- Foot of a spraying drone's landing skid: it takes the wear and grips the ground.
- Sits on a straight run of 24 mm painted aluminium tube whose axis must be 17 mm above the ground.
- It has to reach its place from the tube's end, past a bend of 50 mm centreline radius.
- The loaded craft weighs 48 kg and rests on four such feet, about 120 N each on average, more at the front and on a hard landing.
- Mud, sun, pesticide and fertiliser.
- 20,000 a year.

The tube and the ride height fix the section: 24 mm bore and 34 mm outside, which leaves 5 mm of rubber to wear and to cushion a landing. EPDM stands sun and water well and stretches enough to be pushed round the bend, which a rigid foot in one piece couldn't do.

A plain round sleeve needs no mould. It is cut from extruded rubber tube to 56 mm and glued in place. Being round, it has no right way up, so it can't be fitted wrongly. A worn one is cut off, but the new one goes on from the tube's end, so the skid has to be unbolted first.

The model, in FreeCAD:

```python
"""Skid sleeve, drawn upright: the tube's axis is z, and the origin is the sleeve's centre. On the craft this axis lies level, 17 mm above the ground."""

import FreeCAD as App
import Part
from FreeCAD import Vector

SKID_D = 24
SKID_Z = 17
FOOT_L = 56

outside = 2 * SKID_Z
bore = SKID_D
height = FOOT_L
z = -FOOT_L / 2

sleeve = Part.makeCylinder(outside / 2, height, Vector(0, 0, z))
sleeve = sleeve.cut(Part.makeCylinder(bore / 2, height, Vector(0, 0, z)))

result = sleeve
Part.show(result)
```
